Outside each drive wheel of a weeding robot, a support hangs from the deck and holds the cap of the wheel's outer bearing. Taking the wheel axle and the cover's outer face as datums, the deck's underside is 82 mm up; M4 screws come down through it 14 mm ahead and behind, 14 and 26 mm in, and 3 mm dowels stand 7 mm ahead and behind, 20 mm in. The cap's flat end is 6.35 mm in, with M2.5 threads 8 mm ahead and behind and 5 mm up and down, and it must be free to shift 0.5 mm each way until tightened; the cover's 1.52 mm skirt slides down from above, ends 64 mm up and should finish flush with the support, past a deck edge 4 mm in. Allow 60 N at the axle in any direction across it, wet soil, and 40 pieces a year.

An L shape is needed, and 6061 angle of 101.6 x 31.75 x 6.35 mm already has it, so I saw off 40 mm lengths and mill only the fits. The flange is skimmed to 6 mm to sit square under the deck and is tapped M4. The lower end stops 19 mm below the axle.

A rebate 2 mm deep takes the skirt flush. At its top a 30 degree ramp leads in to 4.4 mm, just behind the deck's edge, so the skirt cannot land on the leg. The rebate leaves 4.35 mm of metal. A 60 N push along the robot gives 60 x 76 / 1,160 mm³ = 4 MPa there.

The cap holes are 3.5 mm for M2.5 screws, which gives the 0.5 mm of float. Washers of 6 mm go under the heads, which alone would barely cover the holes. One dowel enters a 3.03 mm hole, the other a 3.6 x 3.05 mm slot, so small errors in their spacing do not jam. The finish is black paint, masked off the dowel holes and threads: a film of only 0.02 mm would close the 3.03 mm hole to 2.99 mm.

The part in FreeCAD (millimetres):

```python
"""Leg. The origin lies on the axle, in the cover's outer face; y points up and z out of the robot, so UP and BACK name the program's axes, not the robot's."""

import FreeCAD as App
import Part
from FreeCAD import Vector
from math import radians, tan

UP = Vector(0, 0, 1)
BACK = Vector(0, 1, 0)
DOWEL_HOLE_D = 3.03
DOWEL_SLOT = (3.6, 3.05)
SKIRT_Z = 124
DECK_Z = 142
RAMP_W, RAMP_ANGLE = 2.4, 30  # the ramp steers the skirt down from the deck's edge
RAMP_H = RAMP_W / tan(radians(RAMP_ANGLE))
AXLE_Z = 60
LEG_W = 40
LEG_H = 101.6
LEG_T = 6.35
LEG_FLANGE, LEG_SKIM, REBATE, REBATE_GAP = 31.75, 0.35, 2, 0.8  # the flange is milled square to the leg
LEG_SCREWS = [(u, -w) for u in (-14, 14) for w in (14, 26)]  # along the flange, in from the outer face
LEG_HOLE_AT, LEG_SLOT_AT = (-7, -20), (7, -20)
CAP_SCREWS = [(u, v) for u in (-8, 8) for v in (-5, 5)]
CAP_HOLE_D = 3.5
AXLE_DROP = DECK_Z - AXLE_Z


def bore(d, depth, place, way=UP):
    """A hole's cylinder, from place down against way."""
    return Part.makeCylinder(d / 2, depth, place, way * -1)


def slot(length, width, depth, place):
    """A slot's solid, long in x, from place down against BACK."""
    r = width / 2
    c = (length - width) / 2
    a, b = place + Vector(-c, 0, r), place + Vector(c, 0, r)
    e, f = place + Vector(c, 0, -r), place + Vector(-c, 0, -r)
    outline = Part.Wire([
        Part.LineSegment(a, b).toShape(),
        Part.Arc(b, place + Vector(c + r, 0, 0), e).toShape(),
        Part.LineSegment(e, f).toShape(),
        Part.Arc(f, place + Vector(-c - r, 0, 0), a).toShape(),
    ])
    return Part.Face(outline).extrude(BACK * -depth)


plate = Part.makeBox(LEG_W, LEG_H - LEG_SKIM, LEG_T, Vector(-LEG_W / 2, AXLE_DROP - LEG_H + LEG_SKIM, -LEG_T))
flange = Part.makeBox(LEG_W, LEG_T - LEG_SKIM, LEG_FLANGE, Vector(-LEG_W / 2, AXLE_DROP - LEG_T + LEG_SKIM, -LEG_FLANGE))
leg = plate.fuse(flange).removeSplitter()

skirt = AXLE_DROP - (DECK_Z - SKIRT_Z + REBATE_GAP)
# the cover's skirt slides down the ramp into this rebate, flush with the leg
profile = [(skirt, 0), (skirt, -REBATE), (AXLE_DROP - RAMP_H, -REBATE), (AXLE_DROP, -REBATE - RAMP_W), (AXLE_DROP, 0), (skirt, 0)]
rebate = Part.Face(Part.makePolygon([Vector(-LEG_W / 2, y, z) for y, z in profile])).extrude(Vector(LEG_W, 0, 0))
leg = leg.cut(rebate)

holes = [bore(CAP_HOLE_D, LEG_T, Vector(u, v, 0)) for u, v in CAP_SCREWS]
for spots, d in ((LEG_SCREWS, 4), ([LEG_HOLE_AT], DOWEL_HOLE_D)):
    holes += [bore(d, LEG_T, Vector(u, AXLE_DROP, w), BACK) for u, w in spots]
holes.append(slot(*DOWEL_SLOT, LEG_T, Vector(LEG_SLOT_AT[0], AXLE_DROP, LEG_SLOT_AT[1])))
for hole in holes:
    leg = leg.cut(hole)

result = leg
Part.show(result)
```
